A boiler's mains wiring and thermostat need an enclosure behind the steel controls panel. The datum is the thermostat's spindle axis at the panel's back face; depth runs rearward.

- Four 3.5 mm self-tapping screws come through the panel at 31 mm left and right, 18 below and 22 above.
- Room: 44 mm to the left (a baffle is drawn out past it), 39 to the right, 33 above, 158 below and 70 deep.
- Inside: the thermostat, 44 x 34 and 30 deep; a five-way terminal strip, 60 wide, on two 2.9 mm screws 18 mm either side, 93 below; an M4 earth stud 115 below.
- Two M12 cable glands point down, 18 mm either side, 32 deep.
- On the left: an M12 fuse holder 68 below and 19 deep, and a grommet for a 10 mm hole on the spindle's level, 23 deep.
- A separate cover closes the front from 27 below downward. Its 3.5 mm screw enters from underneath, 12 deep.
- 230 V, warm and dry.
- 3,000 a year.

Width is the tight dimension. A box 76 wide leaves 6 mm beside the baffle's path and 1 mm on the right. Outward flanges would not fit, so two ears turn inward to meet the panel, and the four screws bite into them.

It is a tray of 1 mm galvanised DX51D, laser cut and folded. That needs no tooling of its own, encloses the live parts in earthed metal and needs no paint. It is 48 deep overall, which leaves 17 mm behind the thermostat for its wires. Its 168 mm height runs from 30 above the spindle to 138 below, so the strip and the earth stud sit under the thermostat.

The ears stop just above the cover's top edge, and the front below them stays open for wiring. The holes for glands, fuse, grommet, strip and stud are cut in the flat. Screw holes are undersized, so that the self-tapping screws form their own threads.

The part in CadQuery (millimetres):

```python
"""Control box. About the middle of its back; y points up. Two ears, turned inward, are screwed to the controls panel."""

import cadquery as cq

SHEET = 1
FRONT = 503  # back face of the controls panel, from the wall behind the boiler
BITE_35 = 2.7
BITE_29 = 2.2
CLINCH_M4 = 4
KNOB_Y = 68
KNOB_Z = 783
BOX_X, BOX_W, BOX_Z, BOX_TOP, COVER_SCREW_X, COVER_TOP, COVER_PLAY, EAR = 455, 76, 645, 813, 491, 756, 0.5, 14
BOX_SCREWS = [(KNOB_Y + s * (BOX_W - EAR) / 2, z) for s in (-1, 1) for z in (765, 805)]
FUSE_X = 484
FUSE_Z = 715
GLAND_X, GLAND_Y, GLAND_HOLE = 471, (KNOB_Y - 18, KNOB_Y + 18), 12.2
STRIP_Z, WAY, EARTH_Y, EARTH_Z, GROMMET_X = 690, 12, KNOB_Y, 668, 480
STRIP_SCREW_Y = (KNOB_Y - 1.5 * WAY, KNOB_Y + 1.5 * WAY)
SIDES = (-1, 1)


def block(x, y, z):
    """A box between two values on each axis."""
    size = [abs(b - a) for a, b in (x, y, z)]
    return cq.Workplane("XY", origin=(min(x), min(y), min(z))).box(*size, centered=False)


def pierce(plane, origin, d, places, depth=6):
    """Holes through one wall of sheet."""
    return cq.Workplane(plane, origin=origin).pushPoints(places).circle(d / 2).extrude(depth / 2, both=True)


def channel(length, width, height, t=SHEET):
    """Sheet folded up at both ends of its length, bent to an inside radius of t."""
    x, y = length / 2, width / 2
    outside = block((-x, x), (-y, y), (0, height)).edges("|Y and <Z").fillet(2 * t)
    inside = block((t - x, x - t), (-y, y), (t, height + t)).edges("|Y and <Z").fillet(t)
    return outside.cut(inside)


def tray(length, width, height, t=SHEET):
    """A folded tray, open toward +z, with closed and relieved corners."""
    x, y, relief, gap = length / 2, width / 2, 2.5 * t, t + 0.2
    part = channel(length, width - 2 * relief, height, t).union(
        channel(width, length - 2 * relief, height, t).rotate((0, 0, 0), (0, 0, 1), 90)
    )
    for s in SIDES:
        part = part.union(block((s * x, s * (x - t)), (gap - y, y - gap), (relief, height)))
        part = part.union(block((gap - x, x - gap), (s * y, s * (y - t)), (relief, height)))
    return part


height, deep = BOX_TOP - BOX_Z, FRONT - COVER_PLAY - SHEET - BOX_X
middle, wall = BOX_Z + height / 2, BOX_W / 2
ear, front = (COVER_TOP + 2 - middle, height / 2 - 2.5 * SHEET), FRONT - BOX_X

part = tray(BOX_W, height, deep)
part = part.cut(block((SHEET - wall, wall - SHEET), (-height / 2, SHEET - height / 2), (deep - SHEET, deep)))
for s in SIDES:
    part = part.cut(block((s * wall, s * (wall - SHEET)), (ear[0] - 2, height / 2), (deep - 3, deep)))

right_ear = (
    block((wall - EAR, wall), ear, (deep - 6, front))
    .edges(">X and >Z")
    .fillet(2 * SHEET)
    .cut(
        block((wall - EAR, wall - SHEET), ear, (deep - 6, front - SHEET))
        .edges(">X and >Z")
        .fillet(SHEET)
    )
)
part = part.union(right_ear).union(right_ear.mirror("YZ"))

left_side, bottom = (-wall, 0, 0), (0, -height / 2, 0)
part = (
    part.cut(pierce("XY", (0, 0, deep), BITE_35, [(y - KNOB_Y, z - middle) for y, z in BOX_SCREWS]))
    .cut(pierce("YZ", left_side, GLAND_HOLE, [(FUSE_Z - middle, FUSE_X - BOX_X)]))
    .cut(pierce("XZ", bottom, BITE_35, [(0, COVER_SCREW_X - BOX_X)]))
    .cut(pierce("XZ", bottom, GLAND_HOLE, [(y - KNOB_Y, GLAND_X - BOX_X) for y in GLAND_Y]))
    .cut(pierce("YZ", left_side, 10, [(KNOB_Z - middle, GROMMET_X - BOX_X)]))
    .cut(pierce("XY", (0, 0, 0), BITE_29, [(y - KNOB_Y, STRIP_Z - middle) for y in STRIP_SCREW_Y]))
    .cut(pierce("XY", (0, 0, 0), CLINCH_M4, [(EARTH_Y - KNOB_Y, EARTH_Z - middle)]))
)

result = part
```
